An encoder cover is screwed to the back of a motor and must keep out dust and water jets. Design the seal between them.

- Plate and cover rim are flat, but for four pockets in the plate: 3.2 in radius round (26.5, 16.5) and its quarter turns, open to the corners. The faces stand 1.2 apart, set by four round stops of 5 diameter at (15, 26) from the axis and its quarter turns. The cover screws run inside the stops.
- Outer edge of the rim: 60 across both ways, sides 39 wide, hollow corners of radius 5.5, outer edges of radius 1.5.
- Inner edge: through (27.5, 11.3), (21.3, 11.3), (21, 17), (9.5, 22), (9.5, 27.5) and their quarter turns, corners rounded 2.5.
- The seal may not overhang either edge.
- Air inside reaches 85 °C; some oil mist outside.
- The cover comes off for service.
- Quantity: 20,000 a year.

With two flat faces and a fixed gap, a flat gasket is enough, and it lifts off with the cover. NBR stands the oil mist and 85 °C. A steel-rule die cuts it from sheet, with no mould to pay for.

The sheet is 1.5 thick. Closed to 1.2 it is squeezed by 0.3, or 20 %: enough to follow small unevenness, while the stops keep the screws from crushing it.

The outline follows the rim on both edges. The narrowest strip is 2.5 wide, in the middle of each side. Beside the plate's pockets, 2.0 of the width is backed on both faces. Four 5.2 holes fit round the stops with 0.1 of clearance, so they also locate the gasket during assembly. At least 2.9 of rubber remains between each hole and the inside. The 1.4 on the outer side of a hole does not have to seal alone.

The model, in CadQuery:

```python
"""Cover gasket."""

import cadquery as cq

SQUARE = 60
HALF = SQUARE / 2
FLAT_W, HOLLOW_R, EDGE_R = 39, 5.5, 1.5
COVER_SCREW = (15, 26)
STOP_D, GASKET_T, COVER_WALL = 5, 1.5, 2.5  # four stops limit the gasket's squeeze


def four_of(x, y):
    return [(x, y), (-y, x), (-x, -y), (y, -x)]


def body_outline():
    outline = (
        cq.Workplane("XY")
        .rect(SQUARE, FLAT_W)
        .extrude(GASKET_T)
        .union(cq.Workplane("XY").rect(FLAT_W, SQUARE).extrude(GASKET_T))
    )
    outline = outline.edges("|Z and (<X or >X or <Y or >Y)").fillet(EDGE_R)
    reach = FLAT_W / 2 + 0.5
    hollows = cq.selectors.BoxSelector((-reach, -reach, 0.1), (reach, reach, GASKET_T - 0.1))
    return outline.edges("|Z").edges(hollows).fillet(HOLLOW_R)


def cover_inside():
    corners = [(HALF - COVER_WALL, 11.3), (21.3, 11.3), (21, 17), (9.5, 22), (9.5, HALF - COVER_WALL)]
    points = [four_of(*corner)[k] for k in range(4) for corner in corners]
    return cq.Workplane("XY").polyline(points).close().extrude(GASKET_T).edges("|Z").fillet(2.5)


gasket = (
    body_outline()
    .cut(cover_inside())
    .pushPoints(four_of(*COVER_SCREW))
    .circle(STOP_D / 2 + 0.1)
    .cutThruAll()
)

result = gasket
```
